A painting robot's track stands on a tube frame. At each of five stations the frame needs a seat to which one foot of the track is screwed.

Datum: middle of the frame's top; x across the track, y along it.

- Below: two upright square tubes, 90 x 90 x 4, centred at x = ±425, and a 90 mm square cross tube between them, flush with their tops.
- Above: a flat steel foot with M16 screws at x = ±425, y = ±30. The screws enter from above; nobody can reach a nut inside the tubes.
- Load on one foot: 10 kN down, with 3.6 kN m tipping it across the track.
- Painted, in a booth that is hosed down.
- 300 a year.

The screws must find their thread in the seat itself, so this is a thick plate: 940 x 130 x 20 mm in S235, laser-cut and welded to the tubes. Twenty millimetres gives an M16 screw 1.25 diameters of thread.

The length matches the outer faces of the uprights. The width leaves 20 mm on each side of the 90 mm tubes for a fillet weld. The four threads go right through and open into the hollow uprights, whose inside reaches 41 mm from the middle; the threads end at 38. They are cut after welding, so heat cannot shift them.

Tipping puts 3.6 / 0.85 = 4.2 kN on each end, less than the 5 kN of weight there, so this load does not lift the foot. Corners are rounded to 6 mm and the edges broken by 0.3 mm for hands and paint.

CAD program (CadQuery, mm):

```python
"""Pad."""

import cadquery as cq

EDGE = 0.3  # break on cut edges that a hand meets, where the piece is too large to tumble

FRAME_W = 940
PAD_T = 20

result = (
    cq.Workplane("XY")
    .box(FRAME_W, 130, PAD_T, centered=(True, True, False))
    .edges("|Z")
    .fillet(6)
    .faces("<Z or >Z")
    .edges()
    .chamfer(EDGE)
    .faces(">Z")
    .workplane(origin=(0, 0, PAD_T))
    .rarray(850, 60, 2, 2)
    .hole(16)
)
```
